Form the floor of an RJ45 jack in a metal-shelled network module, hold its eight contacts and insulate them from the shell for 1500 V; 200,000 a year. Taking lengths back from the jack's face and heights from the board's underside, the plug slides in at -0.25 mm and must stop at 8.5, with up to 20 N; the 1.0 thick board ends at 10.1 and has two 1.1 holes at 11.7, 9.4 apart. The contacts stand 1.02 apart, 0.48 wide with 0.7 shoulders and bows; their 0.4 thick tails lie under the board from 13.4 forwards, they slope down 20 degrees to -2.81, turn back 0.7 behind the face, and end at 8.95, 1.85 up, pressing with up to 1.3 N each. The shell's seat is 11.9 wide and lies at -2.05, with a step at 9.1 up to about -1.3 and a well 9.2 wide, its floor at about -3.4, from 7.8 forwards, in which a metal lever's top falls from -2.65 at 8.3 to -3.45 at 3.3.

Insulation, slots and a plug stop in one small piece call for injection moulding, here in flame-rated PA6 V0. It must be soldered below 180 °C, since it melts at about 220.

The piece lies on the shell's seat, with 0.05 of play to its step. It is pushed back against the step before the lid is screwed down, so the shell and not the solder joints takes the plug's force. A comb 1.0 thick and 2.7 high stops the plug and keeps the contact tips apart. With 20 N at half its height, 27 N·mm on about 1.24 mm³ gives 22 MPa.

The slots are about 0.53 wide at the shoulders, so the 0.7 shoulders bite. Walls between them are low where the beams move and absent around the bows and solder tails.

For 1500 V, a shelf runs 2.0 behind the tails, and a belly keeps 0.44 of plastic under the bows; its underside slopes with the lever. Two 1.0 pegs locate the board, and a 0.3 bevel leads the plug in.

The model, in FreeCAD:

```python
"""Jack insert. The jack's floor: it lies on the shell's seat, with eight slots, a comb that stops the plug, and pegs for the board.

x runs forwards from the module's rear end, with the jack's face at x = 65.3; the board's underside is at z = 4.85.
"""

import FreeCAD as App
import Part
from FreeCAD import Vector
from math import cos, radians, sin, tan

CARD_RISE = 2.25
CARD_T = 1.0
CATCH = 2.4
PLUG_ROOM, PITCH = 6.1, 1.02
DRAFT = 0.5
PLAY, RUN, ROOM = 0.05, 0.1, 0.15  # a side: in a seat, in a bearing, round a piece that only passes
UNDER = 2.6
FACE = 65.3
JACK_FLOOR, SEAT_X, WELL_X, WELL_Y, WELL_Z = 4.6, 56.2, 57.5, 4.6, 1.45
LEDGE = UNDER + CARD_RISE
PLUG_STOP = FACE - CATCH - PLUG_ROOM
TAPER = tan(radians(DRAFT))
HINGE_Z = 2.1
LUG_R = 0.7
LUG_TOP = HINGE_Z + LUG_R
PIVOT_Z = 1.5
PIVOT_R = 0.7
TOE_SLOPE = (57.0, 62.0)
BEAM_TOP = PIVOT_Z + PIVOT_R
INSERT_W, SHELF_X, SHELF_Z, COMB_L, COMB_TOP = 11.7, 49.9, 3.7, 1.0, 7.3  # the shelf keeps the tails 2 from the shell, for 1500 V
PEG_X, PEG_Y, PEG_D, LEAD_IN, TAIL_ROOM, HOLLOW_X = 53.6, 4.7, 1.0, 0.3, (50.6, 52.7), (57.9, 61.2)
CONTACT_T, CONTACT_W, CONTACT_X, CONTACT_R, TAIL_L, DIP = 0.4, 0.48, 51.9, 0.8, 3.6, 20
BOW_W = 0.7
CONTACT_ROOT = [TAIL_L, (-DIP, CONTACT_R), 6.0]
CONTACT_BOW = [0.7, (DIP, CONTACT_R), 0.9, (175, CONTACT_R), 1.4]
COMB_X = PLUG_STOP - COMB_L
CONTACT_YS = [(3.5 - i) * PITCH for i in range(8)]


def prism_xz(points, half_w):
    """A profile of (x, z) points, extruded half_w to each side of y = 0."""
    corners = [Vector(x, -half_w, z) for x, z in points]
    return Part.Face(Part.makePolygon(corners + corners[:1])).extrude(Vector(0, 2 * half_w, 0))


def prism_yz(points, length):
    """A profile of (y, z) points, extruded forwards from x = 0."""
    corners = [Vector(0, y, z) for y, z in points]
    return Part.Face(Part.makePolygon(corners + corners[:1])).extrude(Vector(length, 0, 0))


def contact_room(x0, x1, half_w, rise=0):
    """The room over the contacts' bed, between x0 and x1, half_w to each side."""
    dip, bend = radians(DIP), CONTACT_R + CONTACT_T / 2
    slope = CONTACT_ROOT[2] + CONTACT_BOW[0]
    # lowest and foremost points of the contact's middle line
    low = LEDGE - CONTACT_T / 2 - 2 * bend * (1 - cos(dip)) - slope * sin(dip)
    tip = CONTACT_X + TAIL_L + 2 * bend * sin(dip) + slope * cos(dip) + CONTACT_BOW[2] + bend
    shelf, bed, front = LEDGE - CONTACT_T + rise, low - CONTACT_T / 2 + rise, tip + CONTACT_T / 2
    ramp = CONTACT_X + TAIL_L + CONTACT_R * tan(dip / 2)
    limits = Part.makeBox(x1 - x0, 2 * half_w, COMB_TOP, Vector(x0, -half_w, 0))
    room = prism_xz([(SHELF_X, shelf), (ramp, shelf), (ramp + (shelf - bed) / tan(dip), bed), (front, bed),
                     (front, COMB_TOP), (SHELF_X, COMB_TOP)], half_w)
    return room.common(limits)


seat, belly = SEAT_X + PLAY, WELL_Z + ROOM
slot_top = CONTACT_W / 2 + PLAY
slot_foot = slot_top - (COMB_TOP - belly) * TAPER
slot = prism_yz([(-slot_foot, belly), (slot_foot, belly), (slot_top, COMB_TOP), (-slot_top, COMB_TOP)], FACE)
slot = slot.common(contact_room(TAIL_ROOM[1], HOLLOW_X[1], PITCH))

body = prism_xz(
    [(SHELF_X, SHELF_Z), (seat, SHELF_Z), (seat, LUG_TOP + (FACE - seat) * TAPER), (FACE, LUG_TOP), (FACE, JACK_FLOOR - LEAD_IN),
     (FACE - LEAD_IN, JACK_FLOOR), (seat, JACK_FLOOR), (seat, LEDGE), (SHELF_X, LEDGE)],
    INSERT_W / 2,
)
# belly under the contacts' bows
body = body.fuse(prism_xz(
    [(WELL_X + ROOM, BEAM_TOP + RUN), (TOE_SLOPE[1], belly), (FACE, belly), (FACE, SHELF_Z), (WELL_X + ROOM, SHELF_Z)],
    WELL_Y - ROOM,
))
# the comb narrows upwards by 1 degree on all four sides
inset = (COMB_TOP - JACK_FLOOR) * tan(radians(1))
comb = prism_xz(
    [(COMB_X, JACK_FLOOR), (PLUG_STOP, JACK_FLOOR), (PLUG_STOP - inset, COMB_TOP), (COMB_X + inset, COMB_TOP)],
    INSERT_W / 2,
).common(prism_yz(
    [(-INSERT_W / 2, JACK_FLOOR), (INSERT_W / 2, JACK_FLOOR), (INSERT_W / 2 - inset, COMB_TOP), (inset - INSERT_W / 2, COMB_TOP)],
    FACE,
))
body = body.fuse(comb).removeSplitter()
for y in CONTACT_YS:
    body = body.cut(slot.translated(Vector(0, y, 0)))

# the walls between the slots are low where the beams move, and end before the tails and bows
room_w = CONTACT_YS[0] + BOW_W / 2 + PLAY
body = body.cut(contact_room(*TAIL_ROOM, room_w))
body = body.cut(contact_room(*HOLLOW_X, room_w, CONTACT_T))
body = body.cut(contact_room(HOLLOW_X[1], FACE, room_w))
for y in (PEG_Y, -PEG_Y):
    body = body.fuse(Part.makeCylinder(PEG_D / 2, CARD_T, Vector(PEG_X, y, LEDGE)))

result = body.removeSplitter()
Part.show(result)
```
